Stroking a desk robot's head should wake it. This part senses the finger through the plastic and passes the signal to a touch chip by one thin wire.

Radii in mm are about the axis of the crown, angles from the top:

- Crown: 2 thick, inner radius 16. The part slides in lengthwise beneath it and must not rub.
- Two ribs under the crown at 30° each side, 2 wide, reaching in to radius 14.2.
- Support: a spine 6 wide and 15 long, centred at the top, with its upper face at radius 15.4.
- Wire: 30 AWG, 0.6 over its insulation, arriving from below beside the spine.
- A fingertip covers about 100 mm².
- Yearly need: 300.

The signal grows as the electrode gets closer to the finger, so it follows the crown. I use 0.3 mm copper sheet, which solders easily, laser-cut flat and then rolled to an inside radius of 15.45 mm. That leaves 0.05 mm for glue on the spine and 0.25 mm of air under the crown for sliding in.

Through 2 mm of plastic and that air, a fingertip adds about 0.00885 × 100 / (2/3 + 0.25) = 1 pF.

It is 15 mm long, like the spine, and 12 mm wide along its inner arc. That covers more than a fingertip and still passes the ribs with about 1.1 mm on each side.

A 0.8 mm hole, 17° from the top and 3 mm from one end, takes the wire. It lies clear of the spine, so the wire can be soldered from below. This is done before the sheet is glued on, because copper carries the heat into the spine, whose PLA softens at about 60 °C. Wire end and solder are then trimmed flush on top, where there is only 0.25 mm of air.

The model, in build123d:

```python
"""Touch electrode. Curved about the y axis."""

import math
from build123d import *

CROWN_R = 18
WALL = 2
PLAY = 0.25
INSERT_INSET = WALL + PLAY  # from the crown's outside to the electrode's
ELECTRODE_W = 12
ELECTRODE_L = 15
ELECTRODE_T = 0.3
ELECTRODE_R = CROWN_R - INSERT_INSET - ELECTRODE_T  # inside
LEAD_HOLE_D, LEAD_HOLE_ANGLE, LEAD_HOLE_Y = 0.8, 17, 3  # beside the spine
ON_FLOOR = (Align.CENTER, Align.CENTER, Align.MIN)


def across(y):
    """The plane square to the y axis at y. Its normal points to -y."""
    return Plane.XZ.offset(-y)


def crown_strip(radius, thickness, arc):
    """A strip of a ring about the origin, centred on the top: inner radius, thickness, and length along the inside."""
    half = math.degrees(arc / 2 / radius)
    with BuildSketch() as strip:
        with BuildLine():
            inner = CenterArc((0, 0), radius, 90 - half, 2 * half)
            outer = CenterArc((0, 0), radius + thickness, 90 - half, 2 * half)
            Line(inner @ 0, outer @ 0)
            Line(inner @ 1, outer @ 1)
        make_face()
    return strip.sketch


with BuildPart() as electrode:
    with BuildSketch(across(0)):
        add(crown_strip(ELECTRODE_R, ELECTRODE_T, ELECTRODE_W))
    extrude(amount=-ELECTRODE_L)
    with Locations(Location((0, LEAD_HOLE_Y, 0), (0, LEAD_HOLE_ANGLE, 0))):
        Cylinder(LEAD_HOLE_D / 2, CROWN_R, align=ON_FLOOR, mode=Mode.SUBTRACT)

result = electrode.part
```
